The steel vacuum chamber of a drying oven must be earthed, but insulation covers its walls. This part brings an earth terminal out through the back.
- It stands square on the chamber's back wall, 2.5 mm of 304 stainless steel. The wall's outer face is the datum.
- Vacuum lies behind that wall, so the wall may not be pierced.
- The insulation's outer face is 50 mm from the datum. Its hole is cut to suit this part.
- Outside the insulation it takes one M4 ring terminal 0.8 mm thick, a toothed washer 8 across and 0.5 thick, and an M4 nut 3.2 high. It holds nothing else.
- The wall runs at up to 200 °C. Little heat should leak out this way.
- It carries current only in a fault, and must then add next to no resistance.
- 1,000 are needed a year.

A blind post welded to the wall earths the chamber without a hole that could leak. I turn it from 304, the wall's own steel, so the two weld readily, and passivate it after welding.

The shank is 56 mm long, which puts its shoulder 6 mm clear of the insulation; the ring is clamped against metal and never against insulation. At 10 mm diameter, less a 0.5 mm chamfer, the shoulder keeps a flat 9 mm across under the 8 mm washer.

The M4 end is 9 mm long. Ring, washer and nut take 0.8 + 0.5 + 3.2 = 4.5 mm, so the end is long enough. But the nut must come down to 0.8 + 0.5 = 1.3 mm from the shoulder, and a thread cut up to a plain shoulder runs out over two or three pitches of 0.7 mm, which is 1.4 to 2.1 mm. The nut could jam there and leave the earth ring loose. So the M4 end has a relief groove right at the shoulder, 1.3 mm wide, and the full thread begins where the nut must stop. The groove is 2.9 mm in diameter, just under the thread's root of 3.1 mm, so that the threading tool runs out free.

Stainless steel conducts poorly, which helps with heat and hardly matters for current. The leak is at most 16 x 78.5 x 10⁻⁶ x 180 / 0.056 = 4 W. The resistance is 0.72 x 10⁻⁶ x 0.056 / (78.5 x 10⁻⁶) = 0.5 milliohm.

CAD program (OpenSCAD, mm):

```openscad
// Earth post. Welded blind to the chamber's back; it takes the earth wire's ring, and holds nothing else.

$fn = 96;

BREAK = 0.5;
ANGLE = 20;
FELT_T = 10;
FELT_LAYERS = 3;
PACK_T = FELT_LAYERS * FELT_T;
EARTH_POST_D = 10;
EARTH_POST_L = ANGLE + PACK_T + 6;
EARTH_POST_THREAD = [4, 9];  // diameter, length
EARTH_POST_RELIEF = [2.9, 1.3];  // diameter, length; lets the nut come down onto ring and washer

module post() {
    d = EARTH_POST_THREAD[0];
    length = EARTH_POST_THREAD[1];
    relief_d = EARTH_POST_RELIEF[0];
    relief_l = EARTH_POST_RELIEF[1];
    top = EARTH_POST_L + length;

    rotate_extrude()
        polygon([
            [0, 0],
            [EARTH_POST_D / 2, 0],
            [EARTH_POST_D / 2, EARTH_POST_L - BREAK],
            [EARTH_POST_D / 2 - BREAK, EARTH_POST_L],
            [relief_d / 2, EARTH_POST_L],
            [relief_d / 2, EARTH_POST_L + relief_l],
            [d / 2, EARTH_POST_L + relief_l],
            [d / 2, top - BREAK],
            [d / 2 - BREAK, top],
            [0, top]
        ]);
}

post();
```
